A battery pack twists into a round well, and I need the fixed half of its lock. Zero height is the well's ledge; angles run counter-clockwise, seen from the side where the pack goes in.

The ledge is flat only from radius 57 to 58.3 mm, where a root radius leads up to a wall 119 mm across. Three posts rise inside it at radius 47 mm, at 7.5, 133.5 and 253.5 degrees. They end at zero height with M3 threads. The posts belong to a housing below, which the lock also clamps to the ledge with 400 N.

The pack carries a plate 84 mm across with tabs to radius 50 mm. Locked, they are centred at 30 degrees (34 wide), 150 and 270 (both 22 wide), with their tops 0.1 mm below zero. It enters turned 45 degrees counter-clockwise from there. Its contacts push it up with 120 N. The pack's floor turns at a height of 3.5 mm. Salt air; 600 a year.

All of this can lie in one flat ring, so I laser-cut it from 3 mm 316 sheet. That needs no tool at 600 a year, and leaves 0.5 mm under the turning pack.

The outside is 116.5 mm, which rests on the flat of the ledge and just misses the root radius. The bore is 85.2 mm, so the pack's plate passes with 0.6 mm a side. Three slots reach 50.8 mm and are 3 degrees wider than their tabs. They lie 45 degrees from the locked positions, and the wide one lets the pack in only one way round. Once turned, each tab has 7.4 mm of steel over it.

The screws are countersunk, since a raised head would foul the pack. The contacts load each with 40 N and the clamping with 133 N, which acts 10 mm inside the ledge's flat. Taking 13 mm of width beside the countersink, the clamping bends the ring to about 70 MPa, which 316 bears easily.

The model, in CadQuery:

```python
"""Lock ring."""

import math
import cadquery as cq

BAYONET_D = 84
BAYONET_TAB_R = 50
BAYONET_TABS = ((30, 34), (150, 22), (270, 22))  # middle and width in degrees; the wide one aligns the pack
LOCK_TURN, LOCK_RING_D, LOCK_RING_T, LOCK_POST_R, LOCK_POST_D = 45, 116.5, 3, 47, 9


def polar(r, degrees):
    return (r * math.cos(math.radians(degrees)), r * math.sin(math.radians(degrees)))


POST_HALF_ANGLE = math.degrees(math.asin(LOCK_POST_D / 2 / LOCK_POST_R))
LOCK_POSTS = [polar(LOCK_POST_R, middle - width / 2 - POST_HALF_ANGLE) for middle, width in BAYONET_TABS]  # the locked tabs stop on them


def sector(r, middle, width, height):
    return (
        cq.Workplane("XY")
        .lineTo(*polar(r, middle - width / 2))
        .threePointArc(polar(r, middle), polar(r, middle + width / 2))
        .close()
        .extrude(height)
    )


ring = cq.Workplane("XY").circle(LOCK_RING_D / 2).circle(BAYONET_D / 2 + 0.6).extrude(LOCK_RING_T)
for middle, width in BAYONET_TABS:
    ring = ring.cut(sector(BAYONET_TAB_R + 0.8, middle + LOCK_TURN, width + 3, LOCK_RING_T))

result = (
    ring.faces(">Z")
    .workplane(origin=(0, 0, LOCK_RING_T))
    .pushPoints(LOCK_POSTS)
    .cskHole(2 * 1.7, 2 * 3.4, 90)
)
```
